This part closes the front of a servo motor, carries its front bearing and bolts it to the machine. Take the mounting face as zero, rearward as plus.

- Machine: 95 h7 spigot, 5 mm high, in a through bore; four M8 bolts on a 115 mm circle at 45°; outline 100 mm square.
- Shaft: 24 mm across up to +5 mm.
- Bearing: outer ring 52 x 15 mm, from +6 to +21 mm. It must slide axially, pushed by a 2 mm high spring washer in front of it. Radial load 635 N.
- Some motors get a 24 x 40 x 7 mm lip seal in front of the washer.
- Motor body: end face at +14 mm, bore 92 mm, four M5 threads on a 106 mm circle at 31° from x and every 90°. Screws enter from the front and stay below the mounting face. The joint is IP65.
- Coils begin at +21.4 mm, 39 mm from the axis, and at +23.1 mm where they come nearer to it.

We need 20,000 a year.

A ribbed plate with a deep hub and many holes suits die casting at this volume, so it is A380 with 0.5 mm left on the faces to be turned. The plate is 12 mm thick at the bolts. Inside the spigot it thins to a 3.5 mm web, and eight 3 mm ribs tie the bearing hub to the rim. Cores hollow out the thick corners. The hub ends at +21 mm, 30 mm from the axis, which keeps it over 3 mm from the nearest wire.

The bearing seat is H7, so the ring can slide; 635 N on 52 x 15 mm is only 0.8 MPa. The lip seal gets a seat from -4 to +4 mm. That pushes a 49 mm boss out to -7 mm, which the through bore allows.

A 6 mm register with an O-ring groove enters the body. The M5 heads sit in 6 mm deep pockets that open through the flange's sides, 0.4 mm below the mounting face with a 0.6 mm washer under them. Face and spigot stay unpainted.

CAD program (CadQuery, mm):

```python
"""Front flange."""

import math
import cadquery as cq

STOCK = 0.5  # left on cast faces that are machined
DRAFT_OUT, DRAFT_IN, CAST_R = 1.5, 3, 1
LEAD_IN = 0.5
REGISTER_PLAY = 0.07
SEAT_OVER = 0.02
CLEARANCE = {3: 3.4, 4: 4.5, 5: 5.5}
SEAL_DEPTH = 1.15
SEAL_WIDTH = 2
SEAL_LAND = 1.5
FRAME, LOBE, LOBE_R, BARREL_D = 100, 66, 3, 99
TIE_PCD = 106
TIE_ANGLE = 31
FLANGE_T, CORNER_D, CORNER_R = 12, 133, 6
SPIGOT_D, SPIGOT_UNDER, SPIGOT_H = 95, 0.02, 5
MOUNT_PCD, MOUNT_D = 115, 9
RIM_BORE, LEDGE_Z, RECESS_D = 87, -2, 74
BOSS_D, BOSS_H, BOSS_R, BOSS_FOOT_D, BOSS_FOOT_H = 49, 7, 1.8, 56, 2
POCKET_W = 9.2
POCKET_DEPTH = 6
FLANGE_WEB, FLANGE_ROOM_D, FRONT_HUB_D, FLANGE_RIBS, RIB_W = 3.5, 85, 60, 8, 3
OIL_SEAL_D, OIL_SEAL_AT, SHAFT_HOLE_D = 40, -4, 24.6  # seat for an optional 24 x 40 x 7 lip seal
REGISTER_L, CORNER_CORE_D, CORNER_CORE_PCD = 6, 6, 104
CORNER_SLOT, CORNER_SLOT_DEPTH, CORNER_SLOT_R, CORNER_SLOT_ANGLES = (11, 2.6), 7, 47.9, (18, 72)
CORNER_PIN_D, CORNER_PIN_DEPTH, CORNER_PIN_R, CORNER_PIN_ANGLES = 3, 9, 48.1, (38.5, 51.5)  # under the lobes, which leave 1.5 of wall
HOUSING_AT = 14
STATOR_D = 92
FRONT_BEARING, FRONT_BEARING_AT = (25, 52, 15), 6
FRONT_SEAT_D = FRONT_BEARING[1] + SEAT_OVER
WAVE_H = 2


def tan(angle):
    return math.tan(math.radians(angle))


def polar(radius, angle):
    return radius * math.cos(math.radians(angle)), radius * math.sin(math.radians(angle))


def evenly(count, start=0):
    return [start + 360 * k / count for k in range(count)]


def on_circle(diameter, angles):
    return [polar(diameter / 2, angle) for angle in angles]


def circle_of(diameter, count, start=0):
    return on_circle(diameter, evenly(count, start))


def level(z):
    return cq.Workplane("XY", origin=(0, 0, z))


def half_section(*points):
    """A closed (radius, z) outline, to be revolved about z; a third number rounds that corner."""
    section = cq.Sketch().polygon([point[:2] for point in points + points[:1]])
    for radius, z, corner in (point for point in points if len(point) == 3):
        section = section.vertices(cq.selectors.NearestToPointSelector((radius, z, 0))).fillet(corner).reset()
    return cq.Workplane("XZ").placeSketch(section)


def seal_groove(bore, start):
    """An O-ring groove in a register that enters this bore."""
    root = bore / 2 - SEAL_DEPTH
    return half_section((root, start), (bore / 2, start), (bore / 2, start + SEAL_WIDTH), (root, start + SEAL_WIDTH))


def frame_outline(z=0, across=FRAME):
    """Four lobes round the barrel; the corners stay free for the mounting bolts."""
    outline = (
        cq.Sketch()
        .rect(across, LOBE)
        .rect(LOBE, across)
        .clean()
        .vertices(">X or <X or >Y or <Y")
        .fillet(LOBE_R)
        .reset()
        .circle(BARREL_D / 2)
        .clean()
    )
    return level(z).placeSketch(outline)


def spokes(z, inner, outer, width, count, start):
    """Radial bars with round ends, from centre to centre."""
    return level(z).polarArray((inner + outer) / 2, start, 360, count).slot2D(outer - inner + width, width)


TIES = circle_of(TIE_PCD, 4, TIE_ANGLE)
MOUNTS = circle_of(MOUNT_PCD, 4, 45)
FRONT_SEAT_AT, FRONT_SEAT_END = FRONT_BEARING_AT - WAVE_H, FRONT_BEARING_AT + FRONT_BEARING[2]
FRONT_SEAL_AT = HOUSING_AT + REGISTER_L - LEAD_IN - SEAL_LAND - SEAL_WIDTH


def screw_pocket():
    """One of the four pockets that break through the flange's sides."""
    x, y = TIES[0]
    return (
        cq.Workplane("XY", origin=(x + POCKET_W / 2, y, POCKET_DEPTH))
        .slot2D(2 * POCKET_W, POCKET_W)
        .extrude(-POCKET_DEPTH - STOCK, taper=-DRAFT_IN)
    )


def bolt_cores():
    """The cored leads of the four bolt holes."""
    return level(-STOCK).pushPoints(MOUNTS).circle(MOUNT_D / 2 - STOCK / 2).extrude(FLANGE_T + STOCK, taper=DRAFT_IN)


def front_flange_casting():
    lean, top, hub_top, boss = tan(DRAFT_IN), HOUSING_AT + REGISTER_L + STOCK, FRONT_SEAT_END + STOCK, BOSS_D / 2
    seat, oil_seal, hole = FRONT_BEARING[1] / 2 - STOCK / 2, OIL_SEAL_D / 2 - STOCK / 2, SHAFT_HOLE_D / 2 - STOCK
    plate = cq.Sketch().rect(FRAME, FRAME).circle(CORNER_D / 2, mode="i").vertices().fillet(CORNER_R)
    casting = level(-STOCK).placeSketch(plate).extrude(FLANGE_T + STOCK, taper=DRAFT_OUT)
    casting = casting.union(
        frame_outline(FLANGE_T, FRAME - 2 * (FLANGE_T + STOCK) * tan(DRAFT_OUT)).extrude(HOUSING_AT + STOCK - FLANGE_T, taper=DRAFT_OUT)
    )
    # spigot, shaft boss, register and bearing hub
    casting = casting.union(
        half_section((0, -BOSS_H), (boss - 0.5, -BOSS_H, BOSS_R), (boss - 0.3, -SPIGOT_H), (SPIGOT_D / 2 + 0.2, -SPIGOT_H), (SPIGOT_D / 2 + 0.4, 0),
                     (STATOR_D / 2 + STOCK, HOUSING_AT), (STATOR_D / 2 + STOCK - REGISTER_L * lean, top), (FRONT_HUB_D / 2, top),
                     (FRONT_HUB_D / 2 - 0.1, hub_top), (0, hub_top)).revolve()
    )
    # stepped recess in the face with a low foot round the boss, and the ribbed room behind it
    casting = casting.cut(
        half_section((boss - 0.3, -SPIGOT_H), (RIM_BORE / 2, -SPIGOT_H), (RIM_BORE / 2 - 0.5, LEDGE_Z, CAST_R), (RECESS_D / 2, LEDGE_Z, CAST_R),
                     (RECESS_D / 2 - 1, 0, CAST_R), (BOSS_FOOT_D / 2, 0, 0.8), (BOSS_FOOT_D / 2 - 0.2, -BOSS_FOOT_H, 0.8),
                     (boss, -BOSS_FOOT_H, CAST_R)).revolve()
    )
    slope = (top - FLANGE_WEB) * lean
    casting = casting.cut(
        half_section((FRONT_HUB_D / 2, top), (FRONT_HUB_D / 2 + slope, FLANGE_WEB, CAST_R), (FLANGE_ROOM_D / 2 - slope, FLANGE_WEB, CAST_R),
                     (FLANGE_ROOM_D / 2, top)).revolve()
    )
    casting = casting.union(
        spokes(FLANGE_WEB, FRONT_HUB_D / 2 - 1, FLANGE_ROOM_D / 2, RIB_W, FLANGE_RIBS, 180 / FLANGE_RIBS).extrude(FLANGE_T - FLANGE_WEB, taper=DRAFT_IN)
    )
    casting = casting.cut(
        half_section((0, -BOSS_H), (hole - 3 * lean, -BOSS_H), (hole, OIL_SEAL_AT + STOCK), (oil_seal - 7 * lean, OIL_SEAL_AT + STOCK, CAST_R),
                     (oil_seal, FRONT_SEAT_AT + STOCK), (seat - FRONT_BEARING[2] * tan(2.5), FRONT_SEAT_AT + STOCK, CAST_R), (seat, hub_top),
                     (0, hub_top)).revolve()
    )
    # cores in the thick corners: the leads of the screw holes, a blind pocket opposite each, and slots and pins beside them
    face = HOUSING_AT + STOCK
    casting = casting.cut(level(face).pushPoints(TIES).circle(CLEARANCE[5] / 2 - STOCK / 2).extrude(POCKET_DEPTH - face, taper=DRAFT_IN))
    casting = casting.cut(
        level(face).pushPoints(circle_of(CORNER_CORE_PCD, 4, -TIE_ANGLE)).circle(CORNER_CORE_D / 2).extrude(FLANGE_WEB - face, taper=DRAFT_IN)
    )
    for angle in CORNER_SLOT_ANGLES:
        casting = casting.cut(
            level(face).polarArray(CORNER_SLOT_R, angle, 360, 4).slot2D(*CORNER_SLOT, 90).extrude(-CORNER_SLOT_DEPTH, taper=DRAFT_IN)
        )
    for angle in CORNER_PIN_ANGLES:
        casting = casting.cut(
            level(face).pushPoints(circle_of(2 * CORNER_PIN_R, 4, angle)).circle(CORNER_PIN_D / 2).extrude(-CORNER_PIN_DEPTH, taper=DRAFT_IN)
        )
    pocket = screw_pocket()
    for angle in evenly(4):
        casting = casting.cut(pocket.rotate((0, 0, 0), (0, 0, 1), angle))
    return casting.cut(bolt_cores())


spigot, register, seat = (SPIGOT_D - SPIGOT_UNDER) / 2, (STATOR_D - REGISTER_PLAY) / 2, FRONT_SEAT_D / 2
top, rim, hole = HOUSING_AT + REGISTER_L, CORNER_D / 2 + 1, SHAFT_HOLE_D / 2
flange = front_flange_casting()
# mounting face and spigot
flange = flange.cut(
    half_section((spigot - LEAD_IN, -SPIGOT_H), (spigot, LEAD_IN - SPIGOT_H), (spigot, 0), (rim, 0), (rim, -SPIGOT_H)).revolve()
)
# housing face and register
flange = flange.cut(
    half_section((rim, HOUSING_AT), (register, HOUSING_AT), (register, top - LEAD_IN), (register - LEAD_IN, top),
                 (FRONT_HUB_D / 2 + 2, top), (FRONT_HUB_D / 2 + 2, top + 1), (rim, top + 1)).revolve()
)
flange = flange.cut(seal_groove(STATOR_D, FRONT_SEAL_AT).revolve())
# bearing seat, lip seal seat and shaft hole
flange = flange.cut(
    half_section((0, -BOSS_H), (hole, -BOSS_H), (hole, OIL_SEAL_AT), (OIL_SEAL_D / 2, OIL_SEAL_AT), (OIL_SEAL_D / 2, FRONT_SEAT_AT - LEAD_IN),
                 (OIL_SEAL_D / 2 + LEAD_IN, FRONT_SEAT_AT), (seat, FRONT_SEAT_AT), (seat, FRONT_SEAT_END - LEAD_IN), (seat + LEAD_IN, FRONT_SEAT_END),
                 (FRONT_HUB_D / 2 + 1, FRONT_SEAT_END), (FRONT_HUB_D / 2 + 1, FRONT_SEAT_END + 1), (0, FRONT_SEAT_END + 1)).revolve()
)
flange = flange.copyWorkplane(level(top)).pushPoints(MOUNTS).hole(MOUNT_D)
flange = flange.copyWorkplane(level(top)).pushPoints(TIES).hole(CLEARANCE[5])

result = flange
```
